Seen against silver gears on a wall clock whose hour marks start at radius 120 mm, this hand must read at once as the shorter of two, the other being 104 mm long. It pushes onto a brass tube 5 mm across (up to 0.018 mm under), which turns once in twelve hours and must not see more than 100 N along its axis. Measured from the tube's front end, a fixed bush ends 2.5 mm behind, a nut 3 mm and ornaments 3.4 mm behind; the minute hand's collar turns 0.7 mm in front and its blade 1.7 mm. It must never slip under its own weight, and 30,000 are made yearly.

Stamping from 0.5 mm aluminium 5052-H32 keeps the hand light, and black paint sets it off from the gears. It is 79 mm long, three quarters of the other hand, with a spade 15.4 mm wide and a tip of 1.2 mm.

A 0.5 mm sheet alone grips too short a length, so a 1 mm collar is drawn backward for a 1.5 mm seat. The blade ends flush with the tube, and the collar stays 1 mm off the bush.

The bore is 4.94 mm. With the bore 0.03 mm over and the tube 0.018 mm under, it is still 0.012 mm tight, against an unbalance of only about 0.17 N mm. A closed ring would be stiff to push on, so a 0.8 mm slit runs through eye and collar into the blade's root. I estimate about 20 N to fit it, to be tested.

CAD program (CadQuery, mm):

```python
"""Hour hand, pointing along +x. z = 0 is the blade's back, 0.5 mm behind the tube's front end; +z points forward, to the minute hand."""

import cadquery as cq

HAND_T, COLLAR_H, HAND_TIGHT = 0.5, 1, 0.06
SLIT_W, SLIT_R, SLIT_PAST = 0.8, 0.3, 0.5  # eye and collar are slit into the blade's root, so that a hand goes on and off with about 20 N
HOUR_L = 79
HOUR_EYE = 13
CLOCK_MOVEMENT_HOUR = 5  # hour hand's seat, diameter
eye_d = HOUR_EYE
shaft_d = CLOCK_MOVEMENT_HOUR
stations = [(0, 3.8), (22, 3), (26, 2.4), (36, 2.4), (39.5, 13.6), (47, 5.5), (53, 1.8), (HOUR_L, 1.2)]
bulbs = [(23, 3, 5.6), (36.5, 16, 15.4)]

bore = shaft_d - HAND_TIGHT
outline = [(x, -w / 2) for x, w in stations] + [(x, w / 2) for x, w in stations[::-1]]
profile = cq.Sketch().circle(eye_d / 2).polygon(outline + outline[:1])
for x, length, width in bulbs:
    profile = profile.push([(x, 0)]).ellipse(length / 2, width / 2).reset()
profile = profile.clean()

collar = cq.Workplane("XY").circle((bore + HAND_T) / 2).extrude(-COLLAR_H)  # drawn collar
slit = (
    cq.Workplane("XY")
    .placeSketch(cq.Sketch().rect(eye_d + 2 * SLIT_PAST, SLIT_W).vertices().fillet(SLIT_R))
    .extrude(COLLAR_H, both=True)
)

blade = (
    cq.Workplane("XY")
    .placeSketch(profile)
    .extrude(HAND_T)
    .union(collar)
    .faces("<Z")
    .workplane(origin=(0, 0, 0))
    .hole(bore)
    .cut(slit)
)

result = blade
```
